- Brings the light of a status lamp from a circuit board to the front of a small indoor appliance.
- Datum: the board's front face, on the lamp's axis.
- Lamp: up to 2.3 mm across, 1 mm high.
- Housing: a round hole of 3.0 mm runs from 5.6 to 9.2 mm in front of the board. Its outer end is the visible face. Around its inner end stands a boss 5.4 mm across.
- The housing is fitted out from behind and the board goes in last. The part must stay in place meanwhile, and no finger may push it in later.
- No load but a fingertip; 0 to 45 °C.
- 50,000 a year.

Polycarbonate carries the light and is tough enough to be pressed into place. The part is a stepped round pin, moulded with the parting line at its shoulder, out of sight.

The stem measures 3.05 mm in the 3.0 mm hole. That light press holds it while the housing lies open. It ends flush with the visible face, and its rim is bevelled 0.2 mm.

Behind the hole it widens to a 4.8 mm foot, whose shoulder stops on the boss. The foot ends 0.15 mm from the board, so once the board is screwed in, a fingertip can't push the pipe out of its hole.

A pocket 2.8 mm wide and 1.2 mm deep lets the foot close over the lamp. It leaves 0.35 mm above a 1 mm lamp and catches the light that leaves sideways.

CAD program (build123d, mm):

```python
"""Light pipe. Its stem is pressed into the shell; its foot stands over the lamp, so that the board shuts it in.

Z runs forward along the lamp's axis from the appliance's back; the board's front face, the datum, lies at Z 28.2.
"""

from build123d import *

DEPTH = 38
RECESS_DEEP = 0.6
LAMP_D = 3
END_PLAY = 0.15
BOARD_T = 1.2
MAIN_Z = 27
PIPE_D = 4.8
PIPE_SEAT = 33.8
PIPE_POCKET = (2.8, 1.2)

pocket_d, pocket_deep = PIPE_POCKET
foot, face, r = MAIN_Z + BOARD_T + END_PLAY, DEPTH - RECESS_DEEP, LAMP_D / 2 + 0.025
with BuildPart() as pipe:
    with BuildSketch(Plane.XZ):
        Polygon((0, foot + pocket_deep), (pocket_d / 2 - 0.1, foot + pocket_deep), (pocket_d / 2, foot), (PIPE_D / 2 - 0.1, foot), (PIPE_D / 2, PIPE_SEAT),
                (r, PIPE_SEAT), (r, face - 0.2), (r - 0.2, face), (0, face), align=None)
    revolve(axis=Axis.Z)

result = pipe.part
```
